Inside a drone's boom, a thin fairing is held round a 30 mm square carbon tube at four stations. The aircraft has two booms, so 480 of these parts are needed a year. From the tube's centre, the fairing's inside is 24.5 mm below and reaches 32 mm to each side, at its widest 2.5 mm above the centre; this lower half is the same at all stations. Glass tape 16 mm wide lies along the fairing's keel. Two power leads of 6.5 mm run beside the tube on its inboard side, 21.5 mm from the middle, one 4 mm below the tube's centre and the other 3 mm above it. Over them runs a 2.5 mm signal lead, 20 mm from the middle and 9 mm above the centre. At the two rear stations a 4 mm lead to the tail runs as far out on the other side, 2.5 mm above the centre. The fairing grows with heat by up to 3 mm along the tube, so only one station in each boom is fixed to it.

One shape serves every station, as the fairing's lower half doesn't change between them. It is sintered in nylon, 5 mm thick: light, and smooth enough to slide on carbon.

A closed ring with a 2 mm wall goes round the tube. Its 30.4 mm opening leaves 0.19 mm a side, which is sliding play at three stations and a glue line at the fourth. Below the widest line the outline follows the fairing and is bonded to it. The upper half is left free, where fairings differ.

Beside the ring, two slots 8 mm wide are open at the top, so leads can be laid in and stay in their lanes. The inboard slot doesn't hold all three of its leads: the upper power lead stands 3.75 mm out of it, and the signal lead passes above it. These three must be tied together between the stations, before the fairing is closed. An 18 mm notch at the bottom clears the keel's tape.

The model, in CadQuery:

```python
"""Boom former."""

import math
import cadquery as cq

BOOM_Z = 397
SKIN = 1.0
FILL = 0.19
BOOM = (30, 369, 415, 2.6, 3.6, 3, 4.5)
SPINE = (30, 1.5)
SPINE_TOP = 409.5
SPINE_Z = SPINE_TOP - SPINE[0] / 2
LANE = 21.5
FORMER = (5, 2)
SIDES = {-1: "left", 1: "right"}


def inset(row, wall):
    """The same row of points, moved inward square to the curve."""
    moved = []
    for k, (x, y) in enumerate(row):
        (x0, y0), (x1, y1) = row[max(k - 1, 0)], row[min(k + 1, len(row) - 1)]
        length = math.hypot(x1 - x0, y1 - y0)
        moved.append((x - wall * (y1 - y0) / length, y + wall * (x1 - x0) / length))
    return moved


def flank(wide, u, full):
    """Half the width of a boom or fin at share u of the way from its widest line to its keel or crown."""
    return (wide + 1.5) * math.sqrt(1 - u ** full) - 1.5


def boom_row(wide, bottom, top, below, above, bead, hollow):
    """A round belly, a bead along the widest line, and a hollow flank up to the crown."""
    hump = lambda u, at, half: math.exp(-((u - at) / half) ** 2)
    belly = [(flank(wide, u, below) + bead * hump(u, 0, 0.2), BOOM_Z + (bottom - BOOM_Z) * u)
             for u in (math.sin(k * math.pi / 28) for k in range(14, 0, -1))]
    crown = [(flank(wide, u, above) + bead * hump(u, 0, 0.22) - hollow * hump(u, 0.52, 0.24), BOOM_Z + (top - BOOM_Z) * u)
             for u in (math.sin(k * math.pi / 24) for k in range(13))]
    return belly + crown


def window(x, y, radius, thickness):
    """A rectangle between limits, with round corners."""
    (x0, x1), (y0, y1) = sorted(x), sorted(y)
    block = cq.Workplane("XY").center((x0 + x1) / 2, (y0 + y1) / 2).rect(x1 - x0, y1 - y0).extrude(thickness)
    return block.edges("|Z").fillet(radius) if radius else block


def make_boom_former():
    """Bonded in the skins, and a sliding fit round the tube; it keeps the leads in their lanes.
    Drawn with x across the boom, y up and z along it; the tube's centre is at x = 0, y = 394.5."""
    (thick, wall), side = FORMER, SPINE[0] / 2 + FILL
    row = inset(boom_row(*BOOM), SKIN + FILL)
    half = (
        cq.Workplane("XY")
        .spline(row, parameters=list(range(len(row))))
        .lineTo(-8, row[-1][1])
        .lineTo(-8, row[0][1])
        .close()
        .extrude(thick)
        .intersect(window((0, 50), (300, BOOM_Z), 0, thick))
    )
    around = lambda more, corner: window((-side - more, side + more), (SPINE_Z - side - more, SPINE_Z + side + more), corner, thick)
    former = half.union(half.mirror("YZ")).union(around(wall, wall)).cut(around(0, 0))
    for s in SIDES:
        former = former.cut(window((s * (side + wall), s * (LANE + 3.7)), (386.5, 420), 3, thick))
    return former.cut(window((-9, 9), (360, 372), 0, thick))


result = make_boom_former()
```
